- 100 a year of this housing are needed. It encloses a drone's zoom camera and turns with it on the gimbal's pitch motor.
- Datum: the pitch axis (x) where it meets the lens axis; the lens looks toward −y.
- Camera: 40 wide, 42 high, from y −33 to 37; lens barrel 34 across, forward to y −51. It is fixed to a back cover, and enters with it from behind.
- Back cover: 58 × 58 × 2 with 18 mm corners, front face at y 37, with 2.5 mm holes at z ±24.5 for 2.2 mm tapping screws.
- Window: round glass, 37.4 × 1.5.
- Pitch motor: its turning face is at x −33, with M2.5 threads at y ±8 and leads through a 5 mm centre. Peak torque 0.08 N m. Its screws can only be driven from the camera's side.
- A round cap with a 20.6 mm spigot closes the side at x 29.
- An arm passes 51 behind the pitch axis. Two screw heads on it stand 1.4 toward the camera, which leaves 49.6. The camera tilts from 60° up to 110° down.

The shell is hollow, rounded and lightly loaded, and only 100 are made a year. Printing in PA12 powder needs no mould and forms the inside in one go.

Walls are 2 mm and leave a 54 mm square inside for the camera. The front narrows slightly and is nearly round, 4 mm thick. There the window lies in a 38 mm recess, 2.5 mm deep, so the glass sits 1 mm below the surface. Behind it the opening is 33 mm.

On the motor's side a 21.5 mm boss stands 4 mm out to its face. It makes 6 mm of material under the screw heads. Opposite, a 21 mm hole lets a driver reach both screws before the camera goes in, and the cap then closes it.

The back is open. Two posts inside it have 1.7 mm holes, 10 mm deep, for the cover's tapping screws. The back corners stay within 49 mm of the pitch axis with the cover on, so they pass the arm and its screw heads. The front is longer, but even at full tilt down it comes only 46 mm behind the axis.

CAD program (build123d, mm):

```python
"""Camera shell."""

from functools import cache
from build123d import *

X = Vector(1, 0, 0)
Y = Vector(0, 1, 0)
SIDES = (-1, 1)
CLEAR = {2.5: 2.9, 3: 3.4, 4: 4.5, 5: 5.3}
GIMBAL_SCREW = 8
TILT_MOTOR = (26, 19)
LEAD_BUSH_D = 5
ROLL_ARM_X = -46
CAMERA_X, CAMERA_W, CAMERA_FRONT, CAMERA_BACK, CAMERA_WALL, CAMERA_SCREW_Z = 6, 58, -56, 37, 2, 24.5


def rod(at, way, d, length, mode=Mode.ADD):
    add(Solid.make_cylinder(d / 2, length, Plane(at, z_dir=way)), mode=mode)


def block(xs, ys, zs, mode=Mode.ADD):
    spans = [sorted(s) for s in (xs, ys, zs)]
    add(Solid.make_box(*(b - a for a, b in spans), Plane([a for a, _ in spans])), mode=mode)


def drill(at, way, d, depth, lead=0):
    rod(at, way, d, depth, Mode.SUBTRACT)
    if lead:
        add(Solid.make_cone(d / 2 + lead, d / 2, lead, Plane(at, z_dir=way)), mode=Mode.SUBTRACT)


def rounded(width, height, radius, *centres):
    with BuildSketch() as sketch:
        with Locations(*(centres or [(0, 0)])):
            RectangleRounded(width, height, radius)
    return sketch.sketch


def motor_seat(at, way, row, depth):
    """The holes for a gimbal motor's two screws and its lead."""
    drill(at, way, LEAD_BUSH_D, depth)
    for s in SIDES:
        drill(Vector(at) + row * (s * GIMBAL_SCREW), way, CLEAR[2.5], depth)


CAMERA_BOSS_X = ROLL_ARM_X + TILT_MOTOR[1] - CAMERA_X


@cache
def make_camera_shell():
    r, wall = CAMERA_W / 2, CAMERA_WALL
    with BuildPart() as piece:
        for inset, mode in ((0, Mode.ADD), (wall, Mode.SUBTRACT)):
            w = CAMERA_W - 2 * inset
            rows = ((CAMERA_FRONT + 2 * inset, w - 2, 27 - inset), (-30, w, 18 - inset), (CAMERA_BACK, w, 18 - inset))
            loft([Plane.XZ.offset(-y) * rounded(size, size, corner) for y, size, corner in rows], ruled=True, mode=mode)
        drill((0, CAMERA_FRONT, 0), Y, 38, 2.5, 1)
        drill((0, CAMERA_FRONT, 0), Y, 33, 5)
        rod((CAMERA_BOSS_X, 0, 0), X, 21.5, wall - r - CAMERA_BOSS_X)
        motor_seat((CAMERA_BOSS_X, 0, 0), X, Y, 8)
        drill((r - wall, 0, 0), X, 21, wall)
        for s in SIDES:
            block((-3, 3), (CAMERA_BACK - 10, CAMERA_BACK), (s * 21.7, s * (r - 1)))
            drill((0, CAMERA_BACK, s * CAMERA_SCREW_Z), -Y, 1.7, 10)
    return piece.part


result = make_camera_shell()
```
